We need the fuselage frame just ahead of the main landing gear, 30 a year. Measure y from the centreline and z from the fuselage datum.

The skin's inside is 87 mm up at the centre, 143 mm out at z −165, and 366 mm down at the keel. A seam tape 24 mm wide lies along the keel. Four longerons, 12 wide and 6 high, run along the skin with undersides at z −63 and −173. Two gear plates, 15 mm thick at y ±58, end in tenons from z −332 to −300. In a hard landing they push up with about 1.2 kN together. A 6 mm plywood doubler, glued to the frame's aft face below z −215, takes the same tenons and shares that load.

A removable hatch closes the top; its rails, 10 × 4 with a 1.5 mm gasket on top, cross with undersides at z 53.5. A shelf tenon 30 × 3 enters at y 40, z 50. A 16 × 8 power socket sits at y −40, z 58. Cable grommets of 52 × 18 stand at y ±115, z −130. A 12 mm rod passes at y 120, z −200.

The landing load enters low and must spread into the skin and longerons without the frame racking. I make it a closed ring of 3 mm birch plywood. Laser cutting gives the outline and every slot in one pass, so the frame also locates its neighbours.

Below the opening I leave a web about 94 mm deep, because both gear tenons push there. Besides the slots for tenons and tape, it loses only a 36 mm hole midway between them. The opening is 196 mm wide, which leaves 8 mm beside each cable slot. Two crossing diagonals, 12 mm wide, brace it, so side load runs along wood instead of bending the ring's corners. Those corners have 5 mm radii.

The slots for tenons and longerons have 0.15 mm of play for glue. A 0.1 mm glue line remains at the skin. Varnish keeps damp out, while the glued faces stay bare.

The part in FreeCAD (millimetres):

```python
"""Front gear frame, laid flat: the solid's x is the brief's y, positive to the aircraft's left, its y is the brief's z, and its z runs forward from the aft face.

In the hull's functions x is the station along the fuselage, and y and z are the brief's.
"""

import math
import FreeCAD as App
import Part
from FreeCAD import Vector

HULL_WALL = 1.3
TAPE_W, TAPE_T = 24, 0.4  # glass tape laps the seams from inside
BOND = 0.1  # glue line between a frame and a skin
SLOT_PLAY = 0.15
THIN_PLY = 3
PLY = 4
STOUT_PLY = 6
GEAR_PLY = 15
FRAME_T = THIN_PLY
TRAY_T = THIN_PLY
HULL = [
    (0, 2, -224, -330, 105, 95, 92, 45, 16),
    (300, 27, -209, -337, 120, 106, 98, 50, 18),
    (600, 51, -191, -347, 132, 115, 93, 55, 20),
    (1100, 92, -164, -369, 145, 124, 97, 62, 24),
    (1400, 117, -158, -375, 149, 127, 98, 66, 24),
    (1640, 134, -158, -377, 150, 128, 98, 70, 24),
    (1800, 132, -158, -377, 150, 128, 98, 72, 24),
    (2090, 102, -160, -371, 145, 121, 93, 72, 24),
    (2320, 61, -166, -361, 130, 102, 80, 66, 22),
    (2400, 32, -169, -351, 120, 92, 73, 62, 21),
    (2490, -12, -176, -325, 100, 75, 59, 52, 18),
    (2590, -64, -186, -292, 72, 53, 42, 38, 14),
    (2690, -126, -198, -254, 40, 29, 24, 22, 10),
    (2728, -158, -201, -237, 24, 17, 14, 13, 7),
    (2743, -186, -202, -218, 10, 7, 6, 5, 4),
]
CROWN, CHINE_R = 3, 8  # top and belly fall away from the seam by CROWN degrees
DECK_SLOPE = 4.7
HATCH_X = 645
HATCH_DROP = 30
HATCH_GAP = 1
RAIL_W = 10
GASKET_T = 1.5
FRONT_GEAR_FRAME = 1056
SILL_Y = 68
DUCT_Z, DUCT_W, DUCT_H, DUCT_IN = -130, 18, 52, 25  # the cables' slots, lined with grommets
LONGERON_ZS, LONGERON_W = (-63, -173), 12
TENON_W, TENON_Y = 30, 40
GEAR_SILL_Z = -272
GEAR_KNEE_Z = -215
GEAR_LINTEL_Z = 43
BRACE_W = 12
GPS_Y = TENON_Y
GPS_Z = 50
TAIL_STAND_D = 12
STOW_Y = 120
STOW_Z = -200
GEAR_TENON_ZS = (-332, -300)
GEAR_BOLTS = (46, 58)
PAYLOAD_SOCKET_Y, PAYLOAD_SOCKET_Z = -40, 58
SIDES = (1, -1)  # left, right


def sin(degrees):
    return math.sin(math.radians(degrees))


def cos(degrees):
    return math.cos(math.radians(degrees))


def tan(degrees):
    return math.tan(math.radians(degrees))


def between(rows, x):
    """The row at x, on curves that pass through the given rows and never overshoot them."""
    rates = [[(v - u) / (b[0] - a[0]) for u, v in zip(a, b)] for a, b in zip(rows, rows[1:])]
    slopes = [rates[0], *([2 * p * q / (p + q) if p * q > 0 else 0 for p, q in zip(a, b)] for a, b in zip(rates, rates[1:])), rates[-1]]
    k = max([0] + [i for i, row in enumerate(rows[:-1]) if row[0] <= x])
    h = rows[k + 1][0] - rows[k][0]
    t = (x - rows[k][0]) / h
    return [(1 + 2 * t) * (1 - t) ** 2 * a + t * (1 - t) ** 2 * h * p + t * t * (3 - 2 * t) * b + t * t * (t - 1) * h * q
            for a, b, p, q in zip(rows[k], rows[k + 1], slopes[k], slopes[k + 1])]


def window(x0, x1, y0, y1):
    return Part.makeBox(abs(x1 - x0), abs(y1 - y0), FRAME_T, Vector(min(x0, x1), min(y0, y1), 0))


def hull_corners(x):
    _, top, chine, belly, wide, top_w, belly_w, shoulder_r, belly_r = between(HULL, x)
    corners = [(0, top), (top_w, top - tan(CROWN) * top_w), (wide, chine), (belly_w, belly + tan(CROWN) * belly_w), (0, belly)]
    return [Vector(y, z, 0) for y, z in corners], (shoulder_r, CHINE_R, belly_r)


def hull_sides(x, inset=0):
    """Top, side, chamfer and belly at x, each as the line a y + b z = c."""
    here, ahead, lines = hull_corners(x)[0], hull_corners(x + 1)[0], []
    for a, b, c, d in zip(here, here[1:], ahead, ahead[1:]):
        out = Vector(a.y - b.y, b.x - a.x, 0).normalize()
        lines.append((out.x, out.y, out.dot(a) - inset * math.hypot(1, out.dot(c + d - a - b) / 2)))
    return lines


def crossing(first, second):
    (a, b, c), (d, e, f) = first, second
    return (c * e - b * f) / (a * e - b * d), (a * f - c * d) / (a * e - b * d)


def hull_y(x, z, inset=HULL_WALL + BOND):
    """On the shoulder, the side or the chamfer."""
    lines, r = hull_sides(x, inset), hull_corners(x)[1][0] - inset
    centre_y, centre_z = crossing(*((a, b, c - r) for a, b, c in lines[:2]))
    if z - centre_z > r * lines[1][1]:
        return centre_y + math.sqrt(r * r - (z - centre_z) ** 2)
    return min((c - b * z) / a for a, b, c in lines[1:3])


def belly_seam_z(x, y, inset):
    """Over the belly."""
    a, b, c = hull_sides(x, inset)[3]
    return (c - a * abs(y)) / b


def deck_z(x):
    return between(HULL, x)[1]


def hull_wire(x, inset=0):
    """The section at x, in y and z."""
    lines = [(1, 0, 0), *hull_sides(x, inset), (1, 0, 0)]
    corners = [Vector(*crossing(*pair), 0) for pair in zip(lines, lines[1:])]
    edges, start = [], corners[0]
    for before, corner, after, radius in zip(corners, corners[1:], corners[2:], hull_corners(x)[1]):
        r = radius - inset
        back, on = (before - corner).normalize(), (after - corner).normalize()
        half = back.getAngle(on) / 2
        first = corner + back * (r / math.tan(half))
        middle = corner + (back + on).normalize() * (r / math.sin(half) - r)
        last = corner + on * (r / math.tan(half))
        edges += [Part.LineSegment(start, first).toShape(), Part.Arc(first, middle, last).toShape()]
        start = last
    edges.append(Part.LineSegment(start, corners[-1]).toShape())
    edges += [edge.mirror(Vector(0, 0, 0), Vector(1, 0, 0)) for edge in edges]
    return Part.Wire(Part.sortEdges(edges)[0])


HATCH_AT = App.Placement(Vector(HATCH_X, 0, deck_z(HATCH_X) - HATCH_DROP), App.Rotation(Vector(0, 1, 0), -DECK_SLOPE))


def hatch_side(x, z):
    at = HATCH_AT.multVec(Vector(x, 0, z))
    return at.x, at.z


def hatch_x(x, z):
    """Along the hatch, where its level z meets the aircraft's x."""
    return (x - HATCH_X + z * sin(DECK_SLOPE)) / cos(DECK_SLOPE)


def hatch_y(x, z, inset=0):
    return hull_y(*hatch_side(x, z), inset)


def duct_y(x):
    return hull_y(x, DUCT_Z) - DUCT_IN


def longeron_y(x, z):
    return min(hull_y(x, z), hull_y(x, z + STOUT_PLY))


def duct_slot(y, z):
    r, h = DUCT_W / 2, (DUCT_H - DUCT_W) / 2
    a, b, c, d = Vector(y + r, z - h, 0), Vector(y + r, z + h, 0), Vector(y - r, z + h, 0), Vector(y - r, z - h, 0)
    outline = Part.Wire([
        Part.LineSegment(a, b).toShape(),
        Part.Arc(b, Vector(y, z + h + r, 0), c).toShape(),
        Part.LineSegment(c, d).toShape(),
        Part.Arc(d, Vector(y, z - h - r, 0), a).toShape(),
    ])
    return Part.Face(outline).extrude(Vector(0, 0, FRAME_T))


def frame_plate(x, t):
    """A frame's plate with the notches for tapes and longerons, and the cables' slots."""
    plate = Part.Face(hull_wire(x, HULL_WALL + BOND)).extrude(Vector(0, 0, t))
    z = max(belly_seam_z(u, TAPE_W / 2, HULL_WALL + 2 * BOND + TAPE_T) for u in (x, x + t))
    openings = [window(-TAPE_W / 2 - 0.5, TAPE_W / 2 + 0.5, z, -400)]
    for side in SIDES:
        for z in LONGERON_ZS:
            openings.append(window(side * (longeron_y(x, z) - LONGERON_W - SLOT_PLAY), side * 200, z - SLOT_PLAY / 2, z + STOUT_PLY + SLOT_PLAY / 2))
        openings.append(duct_slot(side * duct_y(x), DUCT_Z))
    return plate.cut(openings)


def mortises(z, t, ys=(-TENON_Y, TENON_Y)):
    return [window(y - (TENON_W + SLOT_PLAY) / 2, y + (TENON_W + SLOT_PLAY) / 2, z - SLOT_PLAY / 2, z + t + SLOT_PLAY / 2) for y in ys]


STOW_HOLE = (STOW_Y, STOW_Z, TAIL_STAND_D + 1)


def gear_mortises():
    low, high = GEAR_TENON_ZS
    return [window(y - (GEAR_PLY + SLOT_PLAY) / 2, y + (GEAR_PLY + SLOT_PLAY) / 2, low - SLOT_PLAY / 2, high + SLOT_PLAY / 2) for y in (-GEAR_BOLTS[1], GEAR_BOLTS[1])]


def gear_window(x, top):
    wide = duct_y(x) - DUCT_W / 2 - 8
    return [Vector(-wide, top, 0), Vector(-wide, GEAR_KNEE_Z, 0), Vector(-SILL_Y, GEAR_SILL_Z, 0),
            Vector(SILL_Y, GEAR_SILL_Z, 0), Vector(wide, GEAR_KNEE_Z, 0), Vector(wide, top, 0)]


GEAR_SILL_HOLE = (0, sum(GEAR_TENON_ZS) / 2, 36)


def gear_frame(x, windows=(), holes=()):
    """A closed ring with two diagonals, notched for the hatch's rails; holes are (x, y, diameter)."""
    corners = gear_window(x, GEAR_LINTEL_Z)
    opening = Part.Face(Part.makePolygon(corners + corners[:1])).extrude(Vector(0, 0, FRAME_T))
    for a, b in ((corners[0], corners[4]), (corners[1], corners[5])):
        middle, diagonal = (a + b) * 0.5, b - a
        brace = Part.makeBox(2 * diagonal.Length, BRACE_W, FRAME_T, Vector(-diagonal.Length, -BRACE_W / 2, 0))
        angle = math.degrees(math.atan2(diagonal.y, diagonal.x))
        opening = opening.cut(brace.rotated(Vector(0, 0, 0), Vector(0, 0, 1), angle).translated(middle))
    bays = [bay.makeFillet(5, [e for e in bay.Edges if e.BoundBox.ZLength > FRAME_T / 2]) for bay in opening.Solids]
    s = hatch_x(x, 0)
    low, high = hatch_side(s, -HATCH_GAP - PLY)[1] - SLOT_PLAY, hatch_side(s + FRAME_T, GASKET_T - HATCH_GAP)[1] + SLOT_PLAY
    rails = [window(side * (rail_y(s) - RAIL_W - SLOT_PLAY / 2), side * 200, low, high) for side in SIDES]
    drills = [Part.makeCylinder(d / 2, FRAME_T, Vector(y, z, 0)) for y, z, d in (GEAR_SILL_HOLE, *holes)]
    frame = frame_plate(x, FRAME_T).cut([*bays, *rails, *gear_mortises(), *mortises(GPS_Z, TRAY_T, [GPS_Y]), *windows, *drills])
    return frame.removeSplitter()


def rail_y(s):
    return hatch_y(s, -HATCH_GAP, HULL_WALL + BOND)


socket = window(PAYLOAD_SOCKET_Y - 8.2, PAYLOAD_SOCKET_Y + 8.2, PAYLOAD_SOCKET_Z - 4.2, PAYLOAD_SOCKET_Z + 4.2)

result = gear_frame(FRONT_GEAR_FRAME, [socket], [STOW_HOLE])
Part.show(result)
```
